This part is the socket and panel mount of a keystone data jack. Measured from the middle of its face, it takes an RJ45 plug (IEC 60603-7) and snaps from the rear into a 14.7 x 19.3 mm opening in 1.5 to 1.6 mm sheet, whose front is 8.3 mm back; a wall plate frames the first 2 mm in a 14.7 x 16.5 mm window. Eight springs, 0.47 mm wide at 1.02 mm pitch, rise toward the plug with their tips 2.8 mm back, and must be held down at 2.95 mm below centre, 3.6 mm back. Behind the socket sits an 11.7 mm wide spring carrier, from 9.9 mm back. A rear housing, 13.9 mm wide, offers a barb on each side, 0.5 mm proud, 3.2 mm high and ending 14.4 mm back. Its guard, 10.2 mm wide and 6.75 to 7.85 mm below centre, reaches forward to 11.9 mm back, into the room over the panel latch, and stops the latch before it is overbent. Four hinge journals of 1.8 mm diameter, two each 8.65 mm above and below centre and 14.4 mm back, must be shut in. The plug pulls with 75 N; V-0, 1,000,000 a year.

Snaps, a socket and a V-0 rating at a million a year point to injection-moulded polycarbonate, cored from front and rear. The plug's latch holds behind two shoulders, 1.12 mm wide and 2.4 mm deep, so 37.5 N on each gives 14 MPa in shear. Side stops 9.9 mm back pass that pull to the sheet.

A fixed hook stands 1.3 mm proud on top. Underneath, a tongue about 1 mm thick runs back from near the face, flush for the window's 2 mm, then drops to a barb that rises 0.8 mm to pass the sheet. A closed wall separates it from the springs.

The comb's slots are 0.6 mm wide, with 0.8 mm mouths that lead the spring tips in under a ledge. Loops on the sides snap over the rear housing's barbs with 0.4 mm of overlap. Flanges end 13.4 mm back, 0.1 mm short of the hinge journals. Draft of 0.6 degrees opens the socket to 12.1 mm just behind the mouth's chamfer, which I accept for release from the mould.

The model, in CadQuery:

```python
"""Front housing."""

from math import cos, radians, tan
import cadquery as cq

DRAFT, PLAY = 0.6, 0.1
AXIS_Z = 12.35
NOSE_W, NOSE_H, REAR, EDGE_R = 14.65, 16.3, 13.4, 0.3  # at the rear; the draft leaves 14.4 x 16 at the face
PANEL_FRONT, PANEL_BACK = 8.3, 9.9
HOOK_W, HOOK_T, HOOK_TOE, HOOK_TOP, HOOK_RIB = 7.8, 1.1, 6.0, 9.4, 0.8
LATCH_W = 9.6
LATCH_BARB_W = 6.0
LATCH_T = 1.0
LATCH_ROOM = 11.4
LATCH_END = 12.2
LATCH_ELBOW, LATCH_KNEE, LATCH_BARB, LATCH_FOOT, LATCH_SEAT, LATCH_TIP = 2.8, 7.0, 7.5, 8.0, -11.4, -12.0
ELBOW_R = 2.0
ROOT_R = 0.2
TAB_Y = 10.1
FLANGE_Y, FLANGE_Z = 12.3, 9.05
LABEL_W, LABEL_H, LABEL_Z, LABEL_DEPTH = 12.7, 3.1, -5.55, 0.3
STOP_X, STOP_IN, STOP_OUT = 8.2, 3.4, 6.0
LOOP_X, LOOP_Y, LOOP_END, LOOP_TIP = 7.05, 11.3, 15.7, 2.4
EYE_Y, EYE_END, EYE_Z = 13.0, 14.5, 1.7
RELIEF_X, RELIEF_Z = 6.25, 5.5
PORT_W, PORT_H, PORT_Z, LEAD_IN = 12.1, 6.95, 0.85, 0.25  # at the mouth, and 11.9 x 6.8 at the stop; more draft than the standard's 0.25 degrees
SHOULDER_W, SHOULDER_TOP, SLOT_W, SLOT_TOP, SHOULDER_Y = 6.3, 6.0, 4.06, 6.95, 2.4
SLOT_FLARE, SLOT_FLARE_L = 0.55, 0.9
PITCH, GROOVE_W, GROOVE_MOUTH_W = 1.02, 0.6, 0.8
PINS_X = [(4.5 - pin) * PITCH for pin in range(1, 9)]
COMB_W, COMB_Y, COMB_END = 8.6, 2.4, 3.9
COMB_LEAD, LEDGE_Y, LEDGE_LAND = 0.3, 3.6, 0.25
PLUG_STOP, STOP_BACK, BAR_Z, ROOF_Z = 8.7, 9.8, (-0.8, 0.3), 7.1
BAY_W, BAY_Y, BAY_FLOOR, BAY_TOP, BELLY_Z = 11.9, 1.4, -5.5, -3.65, -6.45
POCKET_X, POCKET_Z = (4.3, 6.2), (5.3, 7.0)
CONTACT_T = 0.35
RISE = 35
KNEE_Y = 6.4
KNEE_TOP = -1.3
BEND_R = 3.5 * CONTACT_T


def rect(a0, a1, b0, b1):
    return [(a0, b0), (a1, b0), (a1, b1), (a0, b1)]


def both_sides(half):
    """A symmetric outline from its right half."""
    return half + [(-a, b) for a, b in reversed(half)]


def lean(height):
    return height * tan(radians(DRAFT))


def block(x0, x1, z0, z1, depth):
    """A block that runs forward from the rear, with draft."""
    return (
        cq.Workplane("XZ", origin=((x0 + x1) / 2, REAR, (z0 + z1) / 2))
        .rect(x1 - x0, z1 - z0)
        .extrude(depth, taper=DRAFT)
    )


def prism(outline, width, x=0):
    """Extrudes a side view (y, z) to a width, about x."""
    return cq.Workplane("YZ", origin=(x - width / 2, 0, 0)).polyline(outline).close().extrude(width)


def pair(outline, x0, x1):
    """Extrudes a side view (y, z) from x0 to x1, on both sides."""
    middle = (x0 + x1) / 2
    return prism(outline, x1 - x0, -middle).union(prism(outline, x1 - x0, middle))


def plug_room():
    return (
        cq.Workplane("ZX", origin=(0, 0, PORT_Z))
        .rect(PORT_H, PORT_W)
        .extrude(PLUG_STOP, taper=DRAFT)
        .union(prism(rect(0, SHOULDER_Y, PORT_Z, SHOULDER_TOP), SHOULDER_W))
        .union(prism(rect(0, SHOULDER_Y, PORT_Z, SLOT_TOP), SLOT_W))
    )


def drafted(outline, width):
    """A side view of the front housing, at a width that narrows toward its face."""
    return block(-width / 2, width / 2, -30, 30, REAR).intersect(prism(outline, width))


def latch_outside():
    """The panel latch from its root, flush with the nose as far as a wall plate's window reaches, down its ramp to the tip of its barb."""
    return [*((y, lean(REAR - y) - NOSE_H / 2) for y in (BAY_Y, LATCH_ELBOW)), (LATCH_BARB - 0.1, LATCH_TIP), (LATCH_BARB, LATCH_TIP)]


def panel_latch():
    """A tapered tongue under the nose, with a tab for the finger. The barb's back slants along its swing, so that it clears the panel's edge."""
    root, elbow = latch_outside()[:2]
    crest, top = (LATCH_ELBOW + 0.4, elbow[1] + LATCH_T), LATCH_SEAT + LATCH_T
    side = [*latch_outside(), (LATCH_FOOT, LATCH_SEAT), (TAB_Y, LATCH_SEAT), (TAB_Y + PLAY, -AXIS_Z), (LATCH_END, 0.05 - AXIS_Z),
            (LATCH_END, top), (LATCH_KNEE, top + 0.1), crest, (BAY_Y, root[1] + LATCH_T)]
    latch = prism(side, 2 * LATCH_W)
    for corner, radius in ((elbow, ELBOW_R), (crest, ELBOW_R + LATCH_T)):
        latch = latch.edges(cq.selectors.NearestToPointSelector((0, *corner))).fillet(radius)
    plan = [(LATCH_W / 2, BAY_Y), (LATCH_BARB_W / 2, LATCH_BARB), (LATCH_BARB_W / 2 - lean(LATCH_END - LATCH_BARB), LATCH_END)]
    return latch.intersect(
        cq.Workplane("XY", origin=(0, 0, -AXIS_Z)).polyline(both_sides(plan)).close().extrude(AXIS_Z)
    )


def ramp_top(y):
    """The height of the contacts' upper face, ahead of the knee."""
    radius = BEND_R + CONTACT_T / 2
    return KNEE_TOP - radius + radius / cos(radians(RISE)) - (KNEE_Y - y) * tan(radians(RISE))


floor, skin = PORT_Z - PORT_H / 2, NOSE_H / 2 - 0.25
# The upper panel stops slant, so that the jack can be rocked in
stops = [drafted([(PANEL_BACK, STOP_IN), (REAR, STOP_IN - 0.1), (REAR, STOP_OUT + 0.2), (PANEL_BACK + 1, STOP_OUT)], 2 * STOP_X),
         drafted([(PANEL_BACK, -STOP_IN), (PANEL_BACK, 0.7 - STOP_OUT), (REAR, -STOP_OUT), (REAR, 0.1 - STOP_IN)], 2 * STOP_X)]
body = (
    block(-NOSE_W / 2, NOSE_W / 2, -NOSE_H / 2, NOSE_H / 2, REAR)
    .edges("not >Y")
    .fillet(EDGE_R)
    .union(stops[0])
    .union(stops[1])
    .cut(plug_room())
)
mouth = body.faces("<Y").val().innerWires()
body = (
    body.newObject(mouth)
    .edges()
    .chamfer(LEAD_IN)
    .cut(prism([(0, SLOT_TOP), (SLOT_FLARE_L, SLOT_TOP), (0, SLOT_TOP + SLOT_FLARE)], SLOT_W))
    .cut(prism(rect(0, LABEL_DEPTH, LABEL_Z - LABEL_H / 2, LABEL_Z + LABEL_H / 2), LABEL_W))
)
# Flanges that shut the hinge journals in
body = body.union(prism(rect(FLANGE_Y, REAR, -FLANGE_Z, FLANGE_Z), NOSE_W))
# Keystone hook, a bar between two ramps
body = body.union(prism(rect(PANEL_FRONT - HOOK_T, PANEL_FRONT, skin, HOOK_TOP), HOOK_W))
body = body.union(
    pair([(HOOK_TOE, skin), (PANEL_FRONT - HOOK_T, skin), (PANEL_FRONT - HOOK_T, HOOK_TOP)], HOOK_W / 2 - HOOK_RIB, HOOK_W / 2)
)
# Snap loops for the rear housing
loop = [(LOOP_Y, STOP_IN), (REAR, STOP_IN - 0.1), (LOOP_END, LOOP_TIP)]
body = body.union(pair(loop + [(y, -z) for y, z in reversed(loop)], LOOP_X, STOP_X - 0.1))
body = body.cut(pair(rect(EYE_Y, EYE_END, -EYE_Z, EYE_Z), LOOP_X, STOP_X))
# Rooms cored from the rear
for x0, x1, z0, z1, front in ((-BAY_W / 2, BAY_W / 2, BAY_FLOOR, BAY_TOP, COMB_END),  # under the floor
                              (COMB_W / 2, BAY_W / 2, BAY_FLOOR, BAY_TOP, BAY_Y), (-BAY_W / 2, -COMB_W / 2, BAY_FLOOR, BAY_TOP, BAY_Y),
                              (-COMB_W / 2, COMB_W / 2, BAY_TOP - 1, BAR_Z[0], COMB_END),  # through the floor
                              (-RELIEF_X, RELIEF_X, BAY_TOP - 0.1, RELIEF_Z, STOP_BACK),  # for the carrier; the side walls give with the loops
                              (-SHOULDER_W / 2 - 0.15, SHOULDER_W / 2 + 0.15, BAR_Z[1], ROOF_Z, SHOULDER_Y),  # for the plug's latch and nose
                              (*POCKET_X, *POCKET_Z, BAY_Y), (-POCKET_X[1], -POCKET_X[0], *POCKET_Z, BAY_Y),
                              (-LATCH_ROOM / 2, LATCH_ROOM / 2, -AXIS_Z, BELLY_Z, BAY_Y)):  # for the panel latch, outside the closed wall
    body = body.cut(block(x0, x1, z0, z1, REAR - front))
body = (
    body.union(panel_latch())
    .edges(
        cq.selectors.NearestToPointSelector((0, BAY_Y, LATCH_T - NOSE_H / 2))
        + cq.selectors.NearestToPointSelector((0, BAY_Y, BELLY_Z))
    )
    .fillet(ROOT_R)
)
# Comb: its slots have lead-ins for the contacts' tips, which press up against a ledge
bottom, ledge = BAY_FLOOR + lean(REAR - COMB_END), ramp_top(LEDGE_Y)
groove = prism([(COMB_Y, bottom), (COMB_END, bottom), (COMB_END, floor + 0.2), (COMB_Y, floor + 0.2), (COMB_Y, floor), (LEDGE_Y, ledge + LEDGE_LAND),
                (LEDGE_Y, ledge), (COMB_Y, ramp_top(COMB_Y))], GROOVE_W)
lead_in = (
    cq.Workplane("XY", origin=(0, 0, bottom))
    .polyline(both_sides([(GROOVE_W / 2, COMB_END - COMB_LEAD), (GROOVE_MOUTH_W / 2, COMB_END)]))
    .close()
    .extrude(floor + 0.2 - bottom)
)
for x in PINS_X:
    body = body.cut(groove.translate((x, 0, 0))).cut(lead_in.translate((x, 0, 0)))

result = body
```
